- Left side beam in the base of a benchtop welding gantry; 200 a year, indoors.
- Datum: x inward from its outer face, y rearward from its front end, z up from the bench.
- Cross plates close both ends, at y 0 and 606: M6 screws at x 17 and 5 mm pins at x 7.5, each at z 32 and 90.
- A column bolts on outside: M8 at y 527 and 567, 5 mm pins at y 578, each at z 32 and 90. Cables pass through to it at y 509 and 547, z 61, each needing 16 x 32.
- A cover bracket, also outside: M6 at y 75 and 135, z 90.
- M8 feet at x 37, y 45 and 560, bear at z 13 with up to 480 N each.
- Wiring tray at z 23: M4 at x 37, y 125, 300 and 485. Bottom panel at z 13: M4 at x 37, y 15, 200, 400 and 590.
- The deck, top at z 132, slides in along y; its edge groove spans x 27 to 33, z 125.5 to 129.

Nearly every neighbour meets this beam along its length, so one extruded section in 6063-T6 can serve them all. It is sawn to 606 mm, then milled and drilled.

The body is a hollow box 26 mm wide with 4 mm walls. Two solid webs, 14 mm high, run through it at z 32 and 90. They give metal to the M6 threads in the ends and to the M8 threads, 17 mm deep, from the side.

A shelf at the foot, 22 wide and 10 thick, takes the feet, with the tray on top and the panel below. A foot's 480 N acts 11 mm from the wall. Over a 27 mm width that is 480 x 11 / (27 x 10² / 6) = 12 MPa in the shelf. The 4 mm wall that it springs from is weaker. Its middle is 13 mm from the foot, and if it took the whole moment without help from the box's floor, it would see 480 x 13 / (27 x 4² / 6) = 87 MPa in bending and 480 / (27 x 4) = 4 MPa in compression, 91 MPa in all. 6063-T6 yields at about 170 MPa, so the wall holds.

A 5 x 3 mm rib on the inner face enters the deck's groove with 0.5 mm of play below. The cable slots lie between the webs. A T-slot runs along the top.

The model, in FreeCAD:

```python
"""Left member."""

import math
import FreeCAD as App
import Part
from FreeCAD import Vector

LEFT = Vector(-1, 0, 0)
REAR = Vector(0, 1, 0)
FRONT = Vector(0, -1, 0)
UP = Vector(0, 0, 1)
PITCH = {3: 0.5, 4: 0.7, 5: 0.8, 6: 1.0, 8: 1.25}
LEAD_IN = 0.5
PIN_PRESS = 0.02  # an m6 dowel is pressed into a hole reamed so much under size
BASE_X, BASE_L, BASE_Z, DECK_Z = 276, 606, 13, 132
MEMBER_W, MEMBER_WALL, T_SLOT_X = 26, 4, -15
WEB_Z, WEB_T, MEMBER_PORT_X, MEMBER_DOWEL_X = (32, 90), 14, -17, -7.5
SHELF_W, SHELF_T = 22, 10
SHELF_X, SHELF_Z = BASE_X - MEMBER_W - SHELF_W / 2, BASE_Z + SHELF_T
FOOT_Y, TRAY_SCREW_Y, BOTTOM_SCREW_Y = (45, 560), (125, 300, 485), (15, 200, 400, 590)
END_T = 10
DECK_T = 3
RUNNER_W = 5
RUNNER_Z = (-2 * DECK_T, -DECK_T)
BRACKET_Y = 105
BRACKET_PITCH = 60
COLUMN_Y = 547
COLUMN_WEB = 20
DUCT_Y = (-38, 0)
DUCT_Z = 61
DUCT_SLOT = (32, 16)
COLUMN_DOWEL_Y = 31


def both(half, about=0):
    return (about - half, about + half)


def grid(*axes):
    """Every combination of the given coordinates; each is one number or several."""
    xs, ys, zs = [[a] if isinstance(a, (int, float)) else a for a in axes]
    return [Vector(x, y, z) for x in xs for y in ys for z in zs]


def holes(points, way, d, depth):
    return [Part.makeCylinder(d / 2, depth, point, way) for point in points]


def tapped(points, way, size, depth):
    """Blind threads, drilled three pitches deeper."""
    pitch = PITCH[size]
    return holes(points, way, size, depth) + holes(points, way, size - pitch, depth + 3 * pitch)


def reamed(points, way, d, depth):
    """Blind dowel holes, with room for the reamer's lead."""
    return holes(points, way, d - PIN_PRESS, depth) + holes(points, way, d - 0.2, depth + 1)


def lead_in(points, way, d, width=LEAD_IN):
    return [Part.makeCone(d / 2 + width, d / 2 - 0.2, width + 0.2, point, way) for point in points]


def outline(corners):
    """A face in the XZ plane through square corners (x, z) or (x, z, radius)."""
    points = [Vector(c[0], 0, c[1]) for c in corners]
    bends = []
    for i, corner in enumerate(corners):
        point = points[i]
        if len(corner) == 2:
            bends.append([point])
            continue
        radius = corner[2]
        before = (points[i - 1] - point).normalize()
        after = (points[(i + 1) % len(points)] - point).normalize()
        middle = point + (before + after) * (radius * (1 - math.sqrt(0.5)))
        bends.append([point + before * radius, middle, point + after * radius])
    edges = []
    for i, bend in enumerate(bends):
        edges.append(Part.LineSegment(bends[i - 1][-1], bend[0]).toShape())
        if len(bend) == 3:
            edges.append(Part.Arc(*bend).toShape())
    return Part.Face(Part.Wire(edges))


def panel(xs, zs, radius):
    return outline([(xs[0], zs[0], radius), (xs[1], zs[0], radius), (xs[1], zs[1], radius), (xs[0], zs[1], radius)])


def dowel_sockets(points, way):
    """The end plates' dowels and diamond pins slip into these."""
    return holes(points, way, 5, END_T + 2) + lead_in(points, way, 5)


def make_profile():
    length = Vector(0, BASE_L, 0)
    inside = (MEMBER_WALL - MEMBER_W, -MEMBER_WALL)
    low, high = (both(WEB_T / 2, z) for z in WEB_Z)
    body = outline([(0, BASE_Z), (0, DECK_Z, 1), (-MEMBER_W, DECK_Z, 0.5), (-MEMBER_W, SHELF_Z, 2),
                    (-MEMBER_W - SHELF_W, SHELF_Z), (-MEMBER_W - SHELF_W, BASE_Z)]).extrude(length)
    runner = panel((-MEMBER_W - RUNNER_W, 1 - MEMBER_W), [DECK_Z + z for z in RUNNER_Z], 0.5).extrude(length)
    profile = body.fuse(runner).removeSplitter()
    for void in ((BASE_Z + MEMBER_WALL, low[0]), (low[1], high[0]), (high[1], DECK_Z - 14)):
        profile = profile.cut(panel(inside, void, 2).extrude(length))
    profile = profile.cut(panel(both(5.5, T_SLOT_X), (DECK_Z - 9, DECK_Z - 3), 0.5).extrude(length))  # slot 6 for T-nuts
    return profile.cut(panel(both(3.1, T_SLOT_X), both(5, DECK_Z), 0.5).extrude(length))


def duct_slots(y):
    slots = []
    radius = DUCT_SLOT[1] / 2
    bottom, top = both(DUCT_SLOT[0] / 2 - radius, DUCT_Z)
    for dy in DUCT_Y:
        front, rear = both(radius, y + dy)
        a = Vector(-MEMBER_W, rear, bottom)
        b = Vector(-MEMBER_W, rear, top)
        c = Vector(-MEMBER_W, front, top)
        d = Vector(-MEMBER_W, front, bottom)
        wire = Part.Wire([
            Part.LineSegment(a, b).toShape(),
            Part.Arc(b, Vector(-MEMBER_W, y + dy, top + radius), c).toShape(),
            Part.LineSegment(c, d).toShape(),
            Part.Arc(d, Vector(-MEMBER_W, y + dy, bottom - radius), a).toShape(),
        ])
        slots.append(Part.Face(wire).extrude(Vector(MEMBER_W, 0, 0)))
    return slots


def make_right_member():
    shelf = SHELF_X - BASE_X
    cuts = duct_slots(COLUMN_Y)
    for y, way in ((0, REAR), (BASE_L, FRONT)):
        cuts += tapped(grid(MEMBER_PORT_X, y, WEB_Z), way, 6, 13)
        cuts += dowel_sockets(grid(MEMBER_DOWEL_X, y, WEB_Z), way)
    cuts += tapped(grid(0, both(COLUMN_WEB, COLUMN_Y), WEB_Z), LEFT, 8, 17)
    cuts += reamed(grid(0, COLUMN_Y + COLUMN_DOWEL_Y, WEB_Z), LEFT, 5, 10)
    cuts += tapped(grid(0, both(BRACKET_PITCH / 2, BRACKET_Y), WEB_Z[1]), LEFT, 6, 13)
    cuts += holes(grid(shelf, FOOT_Y, BASE_Z), UP, 8, SHELF_T)
    cuts += holes(grid(shelf, TRAY_SCREW_Y + BOTTOM_SCREW_Y, BASE_Z), UP, 4, SHELF_T)
    part = make_profile()
    for tool in cuts:
        part = part.cut(tool)
    return part.removeSplitter()


right = make_right_member()

result = right.mirror(Vector(0, 0, 0), Vector(1, 0, 0))
Part.show(result)
```
